In a robot's joint drive, two magnetic sensors together must give the output's angle at power-up. The reducer is 10:1, so the pair of readings may repeat only after ten turns of the rotor. This small gear sits on the rotor, holds its magnet and drives the second sensor's wheel.

Along the rotor's axis, from the drive's output face:
- the steel shaft has a shoulder at z 54 and a stub of 5.02 from there to z 57.5;
- the wheel has 30 teeth, module 0.7, 20°, between z 58.5 and 61.5, and its axis is 19.95 mm away;
- the magnet, 6 × 2.5, magnetised across, has its top at z 61.5, and the sensor is above it;
- up to z 58 the part passes through a spring washer and a fixed cover, 17.6 across at the narrowest.

Speed is 1,450 rpm and the load is friction only. Steel near the magnet would bend its field. 300 a year.

The centre distance sets the teeth: 2 × 19.95/0.7 = 57 in all, so 27 here. Ten rotor turns make nine turns of the wheel, and no smaller whole number of rotor turns brings both back together.

The part must not be magnetic, and it must grip a steel stub by a press fit. 7075 does both and hobs cleanly. The load is too small to need hard teeth.

A hub 9 mm across, well inside the washer's bore, carries the gear up from the shaft's shoulder. Its 5 mm bore presses on the 5.02 stub over 3.5 mm. The magnet lies in a 6.06 mm pocket, 2.5 mm deep, and is glued flush with the top. The stub ends 1.5 mm below the pocket, so air separates steel and magnet.

Teeth are 3 mm wide, like the wheel's. The part is turned and bored from bar before hobbing.

CAD program (FreeCAD, mm):

```python
"""Encoder pinion. It holds the rotor's magnet clear of the steel shaft."""

import math
import FreeCAD as App
import Part
from FreeCAD import Vector

GLUE = 0.06
MODULE = 0.7
BACKLASH = 0.04
ROTOR_BEARING = (12, 21, 5)
ROTOR_BEARING_Z = (32, 49)
PINION_TEETH = 27
ENCODER_Z = 58.5
ENCODER_W = 3
STUB_D = 5
ROTOR_MAGNET = (6, 2.5)


def polar(r, angle):
    return Vector(r * math.cos(math.radians(angle)), r * math.sin(math.radians(angle)), 0)


def toothed(teeth, shift, outer, inner, backlash):
    """An involute outline with a tooth along x, from outer to inner modules beside the shifted pitch circle."""
    pitch_r, pressure = MODULE * teeth / 2, math.radians(20)
    base_r, top, root = pitch_r * math.cos(pressure), pitch_r + MODULE * (shift + outer), pitch_r + MODULE * (shift - inner)

    def involute(r):
        a = math.acos(min(base_r / r, 1))
        return math.tan(a) - a

    def half(r):
        return math.degrees((MODULE * (math.pi / 2 + 2 * shift * math.tan(pressure)) - backlash) / (2 * pitch_r) + involute(pitch_r) - involute(r))

    def at(r, way, k):
        return polar(r, 360 * k / teeth + way * half(r))

    foot = max(root, base_r)
    middle = (foot + top) / 2
    edges = []
    for k in range(teeth):
        if foot > root:
            edges.append(Part.LineSegment(at(root, -1, k), at(foot, -1, k)).toShape())
        edges.append(Part.Arc(at(foot, -1, k), at(middle, -1, k), at(top, -1, k)).toShape())
        edges.append(Part.LineSegment(at(top, -1, k), at(top, 1, k)).toShape())
        edges.append(Part.Arc(at(top, 1, k), at(middle, 1, k), at(foot, 1, k)).toShape())
        if foot > root:
            edges.append(Part.LineSegment(at(foot, 1, k), at(root, 1, k)).toShape())
        edges.append(Part.LineSegment(at(root, 1, k), at(root, -1, k + 1)).toShape())
    return Part.Face(Part.Wire(edges))


SHAFT_END_Z = ROTOR_BEARING_Z[1] + ROTOR_BEARING[2]
ENCODER_TOP_Z = ENCODER_Z + ENCODER_W
POCKET_Z = ENCODER_TOP_Z - ROTOR_MAGNET[1]

gear = toothed(PINION_TEETH, 0, 1, 1.25, BACKLASH).extrude(Vector(0, 0, ENCODER_W))
gear.translate(Vector(0, 0, ENCODER_Z))
hub = Part.makeCylinder(4.5, ENCODER_Z - SHAFT_END_Z, Vector(0, 0, SHAFT_END_Z))
gear = gear.fuse(hub).removeSplitter()

# the bore for the stub and the pocket for the magnet
gear = gear.cut(Part.makeCylinder(STUB_D / 2, ENCODER_TOP_Z - SHAFT_END_Z, Vector(0, 0, SHAFT_END_Z)))
gear = gear.cut(Part.makeCylinder((ROTOR_MAGNET[0] + GLUE) / 2, ROTOR_MAGNET[1], Vector(0, 0, POCKET_Z)))

# the full circles on both end faces
rims = [
    e for e in gear.Edges
    if len(e.Vertexes) == 1 and min(abs(e.CenterOfMass.z - z) for z in (SHAFT_END_Z, ENCODER_TOP_Z)) < 0.001
]
gear = gear.makeChamfer(0.3, rims)

result = gear
Part.show(result)
```
